- One of four supports that hold a motor's mounting plate above the floor of a robot's arm.
- Datum: the arm's machined aluminium seat, a flat 12 mm across with an M4 thread on its axis. Toward the arm's middle its boss ends 4.8 mm from that axis, and cuts the flat short.
- The plate's underside lies 37 mm above the seat. The plate is 4 mm thick and has a slot of 7.5 × 4.5 mm over each thread.
- An M4 × 50 screw runs from plate to arm through the support.
- The plate slides on the supports while a belt is tensioned, and is then clamped with about 3 kN a screw.
- The four must match in height, or the motor's shaft leans and the belt runs off.
- Yearly need: 800, indoors.

This is a spacer in compression, so a plain tube is enough. I make it from 10 mm bright bar, whose outside needs no turning. It is drilled 4.5 mm, parted, and faced to 37 mm. Facing sets the height, which is what keeps the four alike. Free-cutting steel suits the long, narrow hole and the 800 pieces a year.

Ten millimetres covers the slot's width with a good rim on each side, and leaves 1 mm of the 12 mm seat free all round but toward the arm's middle. There the seat ends 4.8 mm from the axis, and the support's end face, 4.7 mm in radius, only just lies on it. With its edges broken by 0.3 mm, the end face has π/4 × (9.4² - 4.5²) = 53 mm². At 3 kN it presses the aluminium seat with 56 MPa.

There is no thread in it, because the long screw goes through and clamps everything at once. Zinc plating keeps rust away.

CAD program (build123d, mm):

```python
"""J3 pillar."""

import functools
from build123d import *

CLEAR = {3: 3.4, 4: 4.5, 5: 5.5, 6: 6.6, 8: 9}  # ISO 273 clearance holes
EDGE_BREAK = 0.3  # on the outer edge at both ends
UP = (0, 0, 1)


def turned(profile, x=0, mode=Mode.ADD):
    """Revolves an outline of (diameter, z) about the upright axis at x."""
    with BuildSketch(Plane.XZ) as half:
        with BuildLine():
            Polyline([(x + d / 2, z) for d, z in profile], close=True)
        make_face()
    revolve(half.sketch, Axis((x, 0, 0), UP), mode=mode)


def ring(outer, bore, z0, z1, edge=EDGE_BREAK):
    """The outline of a ring or tube with its outer edges broken."""
    return [(bore, z0), (outer - 2 * edge, z0), (outer, z0 + edge), (outer, z1 - edge), (outer - 2 * edge, z1), (bore, z1)]


DECK_Z = 259
PLATE_T = 4
J4_PLATE_Z = 272
J3_PLATE_Z = 296
BRAKE_PLATE_Z = 322
J4_PILLAR, J3_PILLAR, BRAKE_PILLAR = (ring(10, CLEAR[4], 0, length) for length in (J4_PLATE_Z - DECK_Z, J3_PLATE_Z - DECK_Z, BRAKE_PLATE_Z - J3_PLATE_Z - PLATE_T))


def pillar(profile):
    with BuildPart() as tube:
        turned(profile)
    return tube.part


@functools.cache
def make_j3_pillar():
    return pillar(J3_PILLAR)


result = make_j3_pillar()
```
